The encoder chamber of a servo motor needs a lid that keeps out hosed water (IP65) and that a fitter can take off to change the encoder, even after years in place. Measured from the rear face of the bell it closes, the bell is bored 95.2 mm to a depth of 7 mm, is solid out to 116 mm diameter, and has four M4 threads, 12 mm deep, on a 105 mm circle at 45 degrees; the encoder ends 5 mm inside that face, and 37 mm is free behind it. It carries no load, and 1,500 are made a year.

A round, shallow lid with a spigot is cast in A356 in a gravity die and turned from both sides. Only the spigot and faces need accuracy.

The disc is 116 mm across, to match the bell, and 6 mm thick at the rim. Its middle is hollowed to 4 mm. The spigot is 95.16 mm across and 6 mm long, with a groove 2.7 mm wide that squeezes a 2 mm O-ring by about 20 %. That puts the seal inside the screw circle, so the screw holes need none.

Four countersunk holes keep the M4 heads flush and the length down.

An O-ring that has sat for years holds a cover fast. Two M4 threads on the same circle go right through the rim. Two of the cover's own screws, run into them, press on the bell's face and lift it off without prying.

The part in CadQuery (millimetres):

```python
"""Rear cover."""

import math
import cadquery as cq

CORE_D = 116  # the disc's diameter, to match the bell
COVER_T = 6
DRAFT = 2
LEAD_IN = 0.5
RING_GROOVE_W = 2.7
RING_GROOVE_DEPTH = 1.6
SPIGOT_L = 6
SPIGOT_PLAY = 0.04
CLEAR = {3: 3.4, 4: 4.5}
SUNK_HEAD = 2.24  # ISO 10642 head, in thread diameters
CAST_R = 3
COVER_REGISTER_D, COVER_BORE, COVER_WEB = 95.2, 85, 4
COVER_CIRCLE = 105
JACK_THREAD = 4  # two of the cover's own screws, run into these holes, lift it off its O-ring


def tan(degrees):
    return math.tan(math.radians(degrees))


def polar(r, degrees):
    return r * math.cos(math.radians(degrees)), r * math.sin(math.radians(degrees))


COVER_SCREWS = [polar(COVER_CIRCLE / 2, 45 + 90 * k) for k in range(4)]
COVER_JACKS = [polar(COVER_CIRCLE / 2, 180 * k) for k in range(2)]


def spigot_line(register, seam, way):
    """The outside of a spigot, from the seam to its tip, with the O-ring's groove and a lead-in."""
    r, root, land = (register - SPIGOT_PLAY) / 2, register / 2 - RING_GROOVE_DEPTH, (SPIGOT_L - RING_GROOVE_W) / 2
    line = [(r, 0), (r, land), (root, land), (root, SPIGOT_L - land), (r, SPIGOT_L - land), (r, SPIGOT_L - LEAD_IN), (r - LEAD_IN, SPIGOT_L)]
    return [(x, seam + way * z) for x, z in line]


rim, floor = CORE_D / 2, COVER_T - COVER_WEB
cover = (
    cq.Workplane("XZ")
    .polyline([(0, floor), (COVER_BORE / 2 - (floor + SPIGOT_L) * tan(DRAFT), floor), (COVER_BORE / 2, -SPIGOT_L),
               *spigot_line(COVER_REGISTER_D, 0, -1)[::-1], (rim, 0), (rim, COVER_T - LEAD_IN),
               (rim - LEAD_IN, COVER_T), (0, COVER_T)])
    .close()
    .revolve(360, (0, 0, 0), (0, 1, 0))
    .edges(cq.selectors.NearestToPointSelector((0, 0, floor)))
    .fillet(CAST_R)
)
cover = (
    cover.copyWorkplane(cq.Workplane("XY", origin=(0, 0, COVER_T)))
    .pushPoints(COVER_SCREWS)
    .cskHole(CLEAR[4], 4 * SUNK_HEAD, 90)
)
cover = (
    cover.copyWorkplane(cq.Workplane("XY", origin=(0, 0, COVER_T)))
    .pushPoints(COVER_JACKS)
    .hole(JACK_THREAD)
)

result = cover
```
